Inside a small pneumatic nipper, this part turns air pressure into thrust on a hardened steel cone, 120 times a minute. Measure from its front face.

- Bore: 20 mm H8, anodised, polished and greased.
- Cone: its shoulder rests on the front face. Behind that it has a 13.84 mm shank, 5 mm long, for a press fit, then tapers to 9 mm at 10 mm.
- Return spring: 16.5 mm inside, 19.3 mm outside. It pushes on a face at 18 mm with 21 N at home and 35 N at full stroke, and needs guiding.
- Rear stop: a ring, 15.5 mm inside and 18.9 mm outside, that meets the rear face at 30 mm.
- Seal: one 17 × 1.5 mm nitrile O-ring. Its drag must stay well under 21 N, or the piston won't return.
- Pressure 0.5 MPa, proof 0.75 MPa.
- Keep the moving mass low. 1,500 are needed a year.

Low mass and easy running point to aluminium: 6061-T6, turned and anodised. Lands, groove and cone seat are cut in one chucking, so they share an axis.

The piston runs on two lands of 19.9 mm, one each side of the O-ring, 3 and 7 mm long. The groove is 17.35 mm across, which squeezes the ring by only 12 %: enough for a seal at this pressure, with low drag.

Ahead of the lands a 16 mm neck guides the spring with 0.5 mm of room, and the step between them is the spring's seat. The front is bored to 13.8 mm, 6 mm deep, so the cone's shank goes in with 0.04 mm of interference; a 0.3 mm chamfer leads it. Thrust only pushes the cone onto the front face.

A 13 mm pocket goes on to 28 mm and takes out weight. The 2 mm rear wall that it leaves sees about 0.75 × 0.75 × 6.5² / 2² = 6 MPa at proof pressure.

The part in build123d (millimetres):

```python
"""Piston."""

from build123d import *

BORE_D = 20  # H8 before anodising, polished after it
LEAD_IN = 0.5  # chamfer on what enters a bore
SEAL_CORD = 1.5
GROOVE_W = 2
PISTON_L = 30
PISTON_D = BORE_D - 0.1  # h8; 0.05 to 0.12 of play once both are anodised
NECK_D, NECK_L = 16, 18  # guides the return spring, with 0.5 of room
PISTON_GROOVE_D, PISTON_GROOVE_X = 17.35, 22  # 12 % squeeze, so that the spring overcomes its drag
SOCKET_D, SOCKET_DEPTH = 13.8, 6  # H6 seat of the cone
SOCKET_LEAD = 0.3
POCKET_D, POCKET_DEPTH = 13, 28  # lightens the piston
EDGE_BREAK = 0.2

with BuildPart() as piston:
    with BuildSketch() as section:
        Polygon((0, 0), (PISTON_L, 0), (PISTON_L, PISTON_D / 2), (NECK_L, PISTON_D / 2), (NECK_L, NECK_D / 2), (0, NECK_D / 2), align=None)
        rear, front = section.vertices().group_by(Axis.Y)[-1].sort_by(Axis.X, reverse=True)
        chamfer(rear, LEAD_IN)
        chamfer(front, EDGE_BREAK)
        with Locations((PISTON_GROOVE_X, PISTON_GROOVE_D / 2)):
            Rectangle(GROOVE_W, SEAL_CORD, align=(Align.CENTER, Align.MIN), mode=Mode.SUBTRACT)
    revolve(axis=Axis.X)
    with Locations(Plane.YZ.rotated((0, 0, 180))):
        CounterBoreHole(POCKET_D / 2, SOCKET_D / 2, SOCKET_DEPTH, POCKET_DEPTH)
    chamfer(piston.edges().group_by(Axis.X)[0].sort_by(SortBy.RADIUS)[0], SOCKET_LEAD)

result = piston.part
```
